A crawler's electronics need a dry box under its deck at 100 m depth (1 MPa), with 322 mm free lengthwise between two cross tubes; 20 are built a year. From the centre of the underside, four M6 deck screws come down at (±131, ±91) mm through a lid with a 2 mm spigot, and M16 fittings sit 29 mm up: six on each long side at 36 mm pitch and one mid-way on each short side. Inside are a 242 × 136 mm tray and two 76 mm props at (±42, 0) between floor and lid, and M3 screws hold equipment to the floor at (-88, ±35.5), (0, ±33), (86, ±40), (±20, -54) and (±56, ±62).

I mill the tub from solid 6061-T6 and hard anodise it. At 20 a year a casting tool wouldn't pay, and pores could leak. It measures 280 × 200 × 88 mm outside, with a room 248 × 168 × 78 mm: the props' 76 mm plus the lid's spigot.

The 16 mm walls carry the port threads, and their rim fits an O-ring groove with twelve M4 lid screws outside it. The room's 20 mm corners curve the groove inward, so the four M6 hanging threads also stay outside the seal.

The floor is 10 mm thick. The M3 holes end about 1.7 mm short of the sea. Between prop and wall a strip sees 1 × 84² / 12 ÷ (10² / 6) = 35 MPa; bending at the props is higher and needs a pressure test.

CAD program (build123d, mm):

```python
"""Electronics tub."""

from functools import cache
from math import cos, radians, sin
from build123d import *

WALL = 16
ROOM_DEPTH = 78
LID_EDGE = 6
GROOVE_EDGE = 11.5
TUB_EDGE = 1.5
BAY_X = -172
CASE_L = 280
CASE_W = 200
CASE_D = 88
CASE_PORT_Z = 29
CASE_PORT_X = (-90, -54, -18, 18, 54, 90)
CASE_CORNERS = [(a * (CASE_L / 2 - 9), b * (CASE_W / 2 - 9)) for a in (-1, 1) for b in (-1, 1)]
TRAY_POSTS = [(a * 56, b * 62) for a in (-1, 1) for b in (-1, 1)]
BAY_MODULES = {"Contactor": (34, 36, 44, BAY_X, 16, 90), "Fuse holder": (22, 22, 22, BAY_X, 58, 0)}
FLOOR_MODULES = {"Converter": (61, 58, 14, -88, 0, 90), "Gyro": (56, 56, 24, 0, 0, 90), "Payload driver": (70, 50, 20, 86, 0, 90), "Payload relay": (30, 24, 16, 0, -54, 0)}
TRAY_MODULES = {"Computer": (96, 54, 24, -89, 0, 90), "Network switch": (40, 36, 14, 90, -46, 0), "Navigation unit": (36, 33, 12, 90, 0, 0), "Radio": (40, 36, 16, 90, 46, 0)}
MODULES = BAY_MODULES | FLOOR_MODULES | TRAY_MODULES
FACE_GROOVE = (2.8, 1.5)
PITCH = {3: 0.5, 4: 0.7, 5: 0.8, 6: 1, 8: 1.25, 10: 1.5, 12: 1.5, 16: 1.5}
X, Y, Z = Vector(1, 0, 0), Vector(0, 1, 0), Vector(0, 0, 1)


def facing(at, way, ahead=None):
    """The place with its z along way and its x along ahead."""
    way = Vector(way).normalized()
    if ahead is None:
        ahead = X if abs(way.X) < 0.9 else Y
    return Location(Plane(Vector(at), Vector(ahead) - way * way.dot(Vector(ahead)), way))


def broken(corners):
    """A polygon's points; a third number chamfers that corner."""
    points = []
    for k, corner in enumerate(corners):
        here = Vector(*corner[:2])
        near = [Vector(*corners[j % len(corners)][:2]) for j in (k - 1, k + 1)]
        points += [here + (p - here).normalized() * corner[2] for p in near] if len(corner) > 2 else [here]
    return points


def half_section(corners):
    with BuildSketch(Plane.XZ) as sketch:
        Polygon(*broken(corners), align=None)
    return sketch.sketch


def turn(*corners, mode=Mode.ADD):
    """Revolves (radius, z, chamfer) corners about z."""
    revolve(half_section(corners), Axis.Z, mode=mode)


@cache
def cutter(*corners):
    with BuildPart(mode=Mode.PRIVATE) as body:
        turn(*corners)
    return body.part


def sink(spots, way, *corners):
    """Cuts a turned shape at each spot; way points out of the metal."""
    tool = cutter(*corners)
    add([facing(p, way(p) if callable(way) else way) * tool for p in spots], mode=Mode.SUBTRACT)


def holes(spots, d, depth, way=Z):
    sink(spots, way, (0, 1), (d / 2, 1), (d / 2, -depth), (0, -depth))


def tapped(spots, m, depth, way=Z):
    """Blind thread, with its core hole three pitches deeper."""
    core, end = round(m - PITCH[m], 1) / 2, depth + 3 * PITCH[m]
    sink(spots, way, (0, 1), (m / 2, 1), (m / 2, -depth), (core, -depth), (core, -end), (0, -end - 0.6 * core))


def level(spots, z):
    return [(*p, z) for p in spots]


def lid_screws(length, width, along, across, inset):
    xs = [(length - 2 * inset) * (k / (along - 1) - 0.5) for k in range(along)]
    ys = [(width - 2 * inset) * (k / (across - 1) - 0.5) for k in range(across)]
    return [(x, s * (width / 2 - LID_EDGE)) for x in xs for s in (-1, 1)] + [(s * (length / 2 - LID_EDGE), y) for y in ys for s in (-1, 1)]


def seal_line(length, width, corner, thick):
    """The band that a lid's O-ring lies in."""
    with BuildSketch() as band:
        for grow, mode in ((thick / 2, Mode.ADD), (-thick / 2, Mode.SUBTRACT)):
            RectangleRounded(length - 2 * (GROOVE_EDGE - grow), width - 2 * (GROOVE_EDGE - grow), corner + WALL - GROOVE_EDGE + grow, mode=mode)
    return band.sketch


def ears(name):
    length, _, _, x, y, angle = MODULES[name]
    return [(x + s * (length / 2 + 5) * cos(radians(angle)), y + s * (length / 2 + 5) * sin(radians(angle))) for s in (-1, 1)]


CASE_CORNER = 20
CASE_SCREWS = lid_screws(CASE_L, CASE_W, 4, 2, 48)


def tub(length, width, deep, corner, screws):
    """Block with the lid's seal groove and threads."""
    with BuildSketch(mode=Mode.PRIVATE) as outline:
        RectangleRounded(length, width, 3)
    block = extrude(outline.sketch, deep)
    chamfer(block.faces().sort_by(Axis.Z)[0].edges(), TUB_EDGE)
    extrude(Pos(0, 0, deep) * seal_line(length, width, corner, FACE_GROOVE[0]), -FACE_GROOVE[1], mode=Mode.SUBTRACT)
    tapped(level(screws, deep), 4, 12)


@cache
def make_electronics_tub():
    floor = CASE_D - ROOM_DEPTH
    with BuildPart() as case:
        tub(CASE_L, CASE_W, CASE_D, CASE_CORNER, CASE_SCREWS)
        with BuildSketch(Plane.XY.offset(floor)):
            RectangleRounded(CASE_L - 2 * WALL, CASE_W - 2 * WALL, CASE_CORNER)
        extrude(amount=CASE_D, mode=Mode.SUBTRACT)
        tapped(level(CASE_CORNERS, CASE_D), 6, 16)
        tapped(level([p for name in FLOOR_MODULES for p in ears(name)] + TRAY_POSTS, floor), 3, 6)
        for s in (-1, 1):
            holes([(x, s * CASE_W / 2, CASE_PORT_Z) for x in CASE_PORT_X], 16, WALL, Y * s)
            holes([(s * CASE_L / 2, 0, CASE_PORT_Z)], 16, WALL, X * s)
    return case.part


result = make_electronics_tub()
```
